Please design the lid for the opening under a drone's belly. Datum: x from the middle plane, y forward, z up from the ground; mm.

- Opening: 110 wide, corners R12, from y −294 to a front wall that leans from y 13 at z 19 to y 17 at the skin. The lid seats upward on a ledge at z 19.
- Outside it continues the hull: z 6, rising to 8 at the rear.
- Rear wall: a slot 32 wide, 8.5 deep, from z 12.8 up to 19, or to 21.5 at its far end.
- Front: a turn button, 36 long, pivots at y 25 and bears upward at z 12.5.
- A camera sweeping 74 across passes down at y −160.
- The payload tray's screw heads hang to z 18.5 between y −131 and 3, across the full width. From y −133 to 5 the ledge is cut away for the tray.

Suction in flight is up to 10 N. Crews open it by hand on dusty sites. We need 50 a year.

The lid carries only 10 N, must match a curved skin and should weigh little, so I mould it in bead foam. It is about 13 mm thick, with 0.5 mm of gap round its sides.

A tongue 30 wide and 6 thick reaches 7 mm past the opening's rear wall into the slot. The crew enters it first and swings the front up. The front end leans 18° with its wall, so it clears as it swings.

A round bite of 42 mm diameter gives the button room to turn. It leaves a lip 6.5 mm thick, and the button overlaps the lip by about 7.5 mm.

Inside, the lid is cored up to 5 mm deep, which leaves a skin of 8 mm and, at the sides and the rear, a rim of 11.5 mm. In front the core ends at y −4, which leaves 8 mm of foam between it and the bite. With the same rim there as elsewhere it would end at y 1 and leave only 3 mm, too thin to fill well with beads and to carry the lip. The camera gets an 80 mm port, 3 mm clear all round. Under the screw heads the whole upper face drops to z 17, which clears them by 1.5 mm. The drop reaches y 5, so it thins the lip to 4.5 mm at its root, from y 4 to 5.

In foam alone the lid is too limp for the suction. Only the tongue and the button hold it, 308 mm apart. Even without the port and the drop to z 17, its section has a second moment of about 9,200 mm⁴; in foam with a modulus of about 10 MPa, 10 N spread over the lid bows it out by 5 × 10 × 308³ / (384 × 10 × 9,200) = 41 mm. So four carbon strips 6 x 1 are glued on edge into the rim from z 11 to 17: one of 288 mm along each side at x ±49, and one of 97 mm across each end, at y 0 and −287, glued to the long ones at the corners. The two long strips (36 mm⁴ together, 120 GPa) keep the bow between the ends to 5 × 10 × 308³ / (384 × 120,000 × 36) = 0.9 mm. All four weigh about 7 g.

The strips' slits are 1.3 mm wide, and are cut from above with a hot blade along a template after moulding; moulded in, the front one would leave walls of about 3 mm for the beads to fill. Below the slits 5 mm of foam is left in front, and a little over 2 mm at the rear corners. The model below is the foam with its slits, without the strips.

CAD program (build123d, mm):

```python
"""Belly hatch."""

import functools
import math
from bisect import bisect
from itertools import accumulate
from build123d import *

CUT, KEEP = Mode.SUBTRACT, Mode.INTERSECT
BOND = 0.3  # glue gap on a diameter or a width; it outlasts the scatter of sintered and moulded seats
PLY = 3
HULL = [
    (-1007, 53, 87, 92, 6, 6, 89.5), (-960, 53, 79, 110, 5, 5, 90), (-900, 53, 70, 121, 4, 4, 90),
    (-800, 53, 56, 137, 3, 3.6, 89), (-730, 55, 47, 146, 2.7, 3.4, 88), (-660, 57, 39, 145, 2.4, 3.3, 86),
    (-480, 71, 23, 155, 2.3, 3.6, 84), (-320, 91, 9, 171, 2.3, 4.4, 84), (-200, 101, 6, 182, 2.7, 5.5, 88),
    (-100, 105, 6, 186, 2.9, 6, 90), (80, 105, 6, 184, 2.5, 6, 84), (150, 101, 8, 179, 2.4, 5, 82),
    (230, 85, 17, 167, 2.3, 3.6, 85), (300, 61, 33, 150, 2.2, 2.8, 89), (345, 43, 48, 136, 2.1, 2.3, 92),
    (372, 33, 60, 126, 2, 2, 93),
]
NOSE_Y = HULL[-1][0]
HULL_WALL = 8
RING_FRONT = -650
PORT_Y, PORT_D = -160, 80
HATCHES = {"Battery": (202, -38, 73, 136, 182), "Gimbal": (-104, -172, 48, 171, 180), "Payload": (-212, -334, 48, 153, 166),
           "Avionics": (-405, -535, 40, 130, 147), "Belly": (-294, 15, 55, 19, 12.5)}
HATCH_R = 12
HATCH_GAP = 0.5
HATCH_RIM = 9
HATCH_REACH = 70
TONGUE_W = 30
TONGUE_L = 7
TONGUE_T = 6
HATCH_LEAN = 18  # the button's end leans, so that the hatch swings clear of its pocket
KNOB_REACH = 34
KNOB_STEM = 6
KNOB_SEAT_T = 8
BUTTON_BACK = 10
DISH_D = 42
FIREWALL_Y = 312
TRAY_Z = 24
LOAD_SIDE = 108
LOAD_GAP = 1
LOAD_Z = TRAY_Z - PLY
LOAD_SCREW_YS = (-124.5, -3)
LOAD_EAR_R = 7.5
THUMB_H = 2.5
CORE_FRONT = -4  # the belly hatch's core ends 8 behind the button's bite
STRIP_X, STRIP_YS, STRIP_Z, STRIP_T = 49, (-287, 0), 11, 1  # carbon strips 6 x 1, on edge; z is their lower edge


def box(xs, ys, zs):
    """A block between two values on each axis."""
    low, high = zip(*(sorted(v) for v in (xs, ys, zs)))
    return Solid.make_box(*(b - a for a, b in zip(low, high)), Plane(low))


def rod(a, b, d):
    """A cylinder from one point to another."""
    way = Vector(b) - Vector(a)
    return Solid.make_cylinder(d / 2, way.length, Plane(a, z_dir=way))


def about(middle, width):
    return middle - width / 2, middle + width / 2


def rounded_prism(xs, ys, zs, radius, taper=0):
    with BuildPart() as prism:
        with BuildSketch(Plane.XY.offset(zs[0])):
            with Locations((sum(xs) / 2, sum(ys) / 2)):
                RectangleRounded(abs(xs[1] - xs[0]), abs(ys[1] - ys[0]), radius)
        extrude(amount=zs[1] - zs[0], taper=taper)
    return prism.part


def hull_row(y):
    """The hull's sizes at y, on curves through the rows that never overshoot them."""
    k = min(max(bisect([row[0] for row in HULL], y) - 1, 0), len(HULL) - 2)

    def slope(i, j):
        rates = [(HULL[m + 1][j] - HULL[m][j]) / (HULL[m + 1][0] - HULL[m][0]) for m in (i - 1, i) if 0 <= m < len(HULL) - 1]
        p, q = rates[0], rates[-1]
        return 2 * p * q / (p + q) if p * q > 0 else 0

    h = HULL[k + 1][0] - HULL[k][0]
    t = (y - HULL[k][0]) / h
    return [(1 + 2 * t) * (1 - t) ** 2 * HULL[k][j] + t * (1 - t) ** 2 * h * slope(k, j)
            + t * t * (3 - 2 * t) * HULL[k + 1][j] + t * t * (t - 1) * h * slope(k + 1, j) for j in range(1, 7)]


def quadrant(power, steps=8):
    """Evenly spaced points on a quarter of a unit superellipse, from (1, 0) to (0, 1)."""
    turns = [k * math.pi / 400 for k in range(201)]
    fine = [Vector(math.cos(t), math.sin(t)) / (abs(math.cos(t)) ** power + math.sin(t) ** power) ** (1 / power) for t in turns]
    run = [0, *accumulate((b - a).length for a, b in zip(fine, fine[1:]))]
    spots = [(bisect(run, s := run[-1] * k / steps) - 1, s) for k in range(1, steps)]
    return [fine[0], *(fine[i] + (fine[i + 1] - fine[i]) * ((s - run[i]) / (run[i + 1] - run[i])) for i, s in spots), fine[-1]]


def hull_section(y, wall=0):
    half, bottom, top, above, below, mid = hull_row(y)
    edges = []
    for power, high, way in ((above, top - wall - mid, 1), (below, bottom + wall - mid, -1)):
        quarter = quadrant(power)
        points = [Vector(way * (half - wall) * p.X, y, mid + high * p.Y) for p in quarter]
        points += [Vector(-p.X, y, p.Z) for p in points[-2::-1]]
        rise = Vector(0, 0, high * (quarter[1] - quarter[0]).length)
        edges.append(Edge.make_spline(points, [rise, -rise], parameters=list(range(len(points))), scale=False))
    return Wire(edges)


@functools.cache
def hull(rear, front, wall=0):
    steps = max(round((front - rear) / 30), 2)
    return Solid.make_loft([hull_section(rear + (front - rear) * k / steps, wall) for k in range(steps + 1)])


def hatch_way(name):
    """1 for a hatch in the roof, with its tongue in front; -1 for one in the belly, which lies the other way round."""
    _, _, _, ledge, seat = HATCHES[name]
    return 1 if seat > ledge else -1


def hatch_foot(name):
    """Where the leaning end meets the ledge."""
    _, catch, _, ledge, seat = HATCHES[name]
    return catch + (seat - ledge) * math.tan(math.radians(HATCH_LEAN))


def under_hatch_end(name, inset):
    """All that lies under the leaning end."""
    ledge, way = HATCHES[name][3], hatch_way(name)
    foot, top = hatch_foot(name) + way * inset, ledge + way * HATCH_REACH
    outline = [(foot, ledge), (foot - way * HATCH_REACH * math.tan(math.radians(HATCH_LEAN)), top), (foot - way * 100, top), (foot - way * 100, ledge)]
    return Solid.extrude(Face(Wire.make_polygon([(-200, y, z) for y, z in outline])), (400, 0, 0))


def hatch_prism(name, inset, below_ledge=0):
    """The pocket above the ledge or, reaching below it, an opening with upright walls."""
    (tongue, catch, half, ledge, _), way = HATCHES[name], hatch_way(name)
    zs = sorted((ledge - way * below_ledge, ledge + way * HATCH_REACH))
    end = hatch_foot(name) if below_ledge else catch - way * 2
    prism = rounded_prism((-half + inset, half - inset), (end + way * inset, tongue - way * inset), zs, max(HATCH_R - inset, 4))
    return prism if below_ledge else prism - under_hatch_end(name, inset)


def button_seat(name):
    (_, catch, _, _, seat), way = HATCHES[name], hatch_way(name)
    return Location((0, catch - way * BUTTON_BACK, seat), (180 * (way < 0), 0, 0))


def button_dish(name):
    return rod((0, 0, 0), (0, 0, HATCH_REACH), DISH_D).moved(button_seat(name))


def knob_dish(name, grow=0, sunk=0):
    """The button's dish, drawn out over a roof hatch to give fingers room round its knob."""
    with BuildPart() as dish:
        with BuildSketch(Plane.XY.offset(-sunk)):
            with Locations((0, KNOB_REACH / 2)):
                SlotCenterToCenter(KNOB_REACH, DISH_D + 2 * grow, rotation=90)
        extrude(amount=HATCH_REACH)
    return dish.part.moved(button_seat(name))


def load_way(zs):
    """Along the payload's tray the belly's opening has the hatch's full width."""
    return box(about(0, LOAD_SIDE + 2 * LOAD_GAP), (LOAD_SCREW_YS[0] - LOAD_EAR_R - LOAD_GAP, LOAD_SCREW_YS[1] + LOAD_EAR_R + LOAD_GAP / 2), zs)


def hatch_skin(name):
    (tongue, _, _, ledge, _), way = HATCHES[name], hatch_way(name)
    with BuildPart() as skin:
        add(hull(RING_FRONT, NOSE_Y))
        add(hatch_prism(name, HATCH_GAP), mode=KEEP)
        add(box(about(0, TONGUE_W), (tongue - 2 * way, tongue + way * TONGUE_L), (ledge, ledge + way * TONGUE_T)))
        if way > 0:
            add([knob_dish(name), rod((0, KNOB_REACH, -KNOB_SEAT_T), (0, KNOB_REACH, 0), KNOB_STEM + BOND).moved(button_seat(name))], mode=CUT)
        else:
            add(button_dish(name), mode=CUT)
    return skin.part


def hatch_hollow(name):
    with BuildPart() as hollow:
        add(hull(RING_FRONT - 5, FIREWALL_Y - 8, HULL_WALL))
        add(hatch_prism(name, HATCH_RIM + 3, 2), mode=KEEP)
        if name == "Belly":
            add(box((-60, 60), (CORE_FRONT, 20), (0, 30)), mode=CUT)  # leaves foam behind the bite, to carry the lip
            add(rod((0, PORT_Y, 0), (0, PORT_Y, HATCHES[name][3] + 2), PORT_D))  # the camera's port
            add(load_way((LOAD_Z - THUMB_H - 1.5, LOAD_Z)))  # room for the tray's screws and straps
        else:
            add(knob_dish(name, 4, KNOB_SEAT_T), mode=CUT)
    return hollow.part


def strip_slits():
    """A frame of slits for the carbon strips, open above; they are cut after moulding."""
    width, length = STRIP_T + BOND, STRIP_YS[1] - STRIP_YS[0]
    with BuildPart() as slits:
        with BuildSketch(Plane.XY.offset(STRIP_Z)):
            with Locations((0, sum(STRIP_YS) / 2)):
                Rectangle(2 * STRIP_X + width, length + width)
                Rectangle(2 * STRIP_X - width, length - width, mode=CUT)
        extrude(amount=10)
    return slits.part


name = "Belly"

with BuildPart() as lid:
    add(hatch_skin(name))
    add(hatch_hollow(name), mode=CUT)
    add(strip_slits(), mode=CUT)

result = lid.part
```
